When a tile is snapped, it bends over a rigid ridge, and a strip on each side must hold it level beforehand and then yield. Each strip lies in a seat in an aluminium bed, 651 x 26 mm and 1 mm deep, with 2 mm corner radii; the ridge's top is 3 mm above the seat's floor. Snapping presses the tile down with 800 N, and up to 1,300 N in misuse, shared by the two strips. The strip must recover after every cut, and stay in place when wet tiles are dragged over it. We need 60,000 a year.

The strip must be much softer than the ridge beside it and must spring back, so it is closed-cell EPDM sponge, which does not soak up water. It is cut from adhesive-backed sheet with a steel-rule die, which needs only one thickness and a plain outline.

At 3 mm thick its top is level with the ridge, so the tile lies flat for scoring. The seat hides 1 mm of that and leaves 2 mm standing free to give. The seat's edge, not the glue alone, takes the drag of the tiles. At 650 x 25 mm the strip has 0.3 to 0.5 mm of room all round, enough to lay it by hand, and its 2 mm corners follow the seat's.

CAD program (CadQuery, mm):

```python
"""Cushion strip."""

import cadquery as cq

STRIP_L = 650
STRIP_W = 25
STRIP_CORNER = 2
STRIP_T = 3

strip = (
    cq.Workplane("XY")
    .rect(STRIP_L, STRIP_W)
    .extrude(STRIP_T)
    .edges("|Z")
    .fillet(STRIP_CORNER)
)

result = strip
```
